Behind the front idler, a coil spring pushes the idler's slide forward to keep the track taut. When the robot reverses hard, the track pulls the slide back with up to 5.8 kN, far more than the spring can hold. We need a solid stop inside that spring, two a robot.

Take the front face of the tension nut as zero, forward positive. The nut has a round seat, 18 mm across and 3 mm deep, for the stop. An M12 screw turns in the nut and runs on through the spring and the slide. The spring is 19 mm inside. The slide normally stands at 62 mm and may go back 2 mm, no more.

The stop moves with the nut and should keep the spring straight. Mud and water reach it.

A tube between screw and spring is the natural shape, since the 12 mm screw and the 19 mm spring leave only a ring of room. It is turned and drilled from S235 bar.

With 17.9 mm outside it fits the nut's 18 mm seat, where retaining compound holds it, and leaves the spring about half a millimetre all round. That is close enough to guide the coils and loose enough to let them move. The 12.5 mm bore clears the turning screw.

The length is 63 mm: 3 mm in the seat and 60 mm in front of the nut, so the slide meets the sleeve after going back 2 mm.

The section is 129 mm², and 5.8 kN gives 45 MPa. At this length a tube so thick won't buckle first. Ends are chamfered by 0.4 mm, and the sleeve is zinc plated.

CAD program (CadQuery, mm):

```python
"""Stop sleeve. It guides the spring, and takes the track's pull when the robot backs or brakes.
z runs forward from the floor of the nut's seat, so the nut's front face is at z = 3."""

import cadquery as cq

RECOIL = (-2, 14)
SPRING_Y = (508, 570)
STOP_SLEEVE = (17.9, 12.5)
SLEEVE_SEAT = (18, 3)  # in the nut


def make_ring(outside, bore, length, edge=0.0):
    """Spacers, sleeves, bushes, rings and flat seals."""
    ring = cq.Workplane("XY").circle(outside / 2).circle(bore / 2).extrude(length)
    return ring.edges("%CIRCLE").chamfer(edge) if edge else ring


result = make_ring(*STOP_SLEEVE, SLEEVE_SEAT[1] + SPRING_Y[1] - SPRING_Y[0] + RECOIL[0], 0.4)
```
